Under a robot's turntable a cable spool turns 165° each way, and this piece is its bottom: it carries the wound part of a 52 mm cable bundle whose centre line runs at 88 mm radius, round a 122 mm barrel that is welded on top. It turns inside the 280 mm bore of a fixed floor flange, 20 mm thick, with its top level with the flange's so that the bundle can roll across, and the whole spool is fitted upward through that bore. A clip with an M6 screw at 125 mm radius holds the bundle down; 60 are needed a year, for a place with some wood dust.

The bundle's outer edge lies at 88 + 26 = 114 mm radius and the clip's screw at 125 mm, so the disc has to be nearly as large as the bore allows. I make it 274 mm across. That leaves 3 mm all round for turning, and for passing up through the bore.

It is 6 mm S235 plate, laser-cut. The bundle's weight would need less, but 6 mm gives the M6 clip screw one diameter of thread without a welded nut, and it welds to the barrel without much warping. Set level with the flange's top, it still has 14 mm of air beneath it.

The only hole is the clip's, with 9 mm of plate left outside it. It is tapped, and the disc is painted with the finished spool.

CAD program (build123d, mm):

```python
"""Spool floor. It turns flush in the floor flange's bore, and carries the wound part of the loop."""

from build123d import *

UP, DOWN = (Align.CENTER, Align.CENTER, Align.MIN), (Align.CENTER, Align.CENTER, Align.MAX)
CUT = Mode.SUBTRACT
FLANGE_BORE = 280
BUNDLE_D = 52
LOOP_R = 88
SPOOL_FLOOR_T = 6
SPOOL_PLAY = 3


def lifted(points, z):
    return [(x, y, z) for x, y in points]


def rod(d, low, high, mode=Mode.ADD):
    with Locations((0, 0, low)):
        Cylinder(d / 2, high - low, align=UP, mode=mode)


def drill(places, d, depth):
    """Holes that go down the z axis of each place."""
    with Locations(*places):
        Cylinder(d / 2, depth, align=DOWN, mode=CUT)


def clip_drop(d):
    """From a P-clip's screw to the middle of its loop."""
    return d / 2 + 11


SPOOL_CLIP_HOLE = (LOOP_R + clip_drop(BUNDLE_D), 0)

with BuildPart() as floor:
    rod(FLANGE_BORE - 2 * SPOOL_PLAY, 0, SPOOL_FLOOR_T)
    drill(lifted([SPOOL_CLIP_HOLE], SPOOL_FLOOR_T), 6, SPOOL_FLOOR_T)

result = floor.part
```
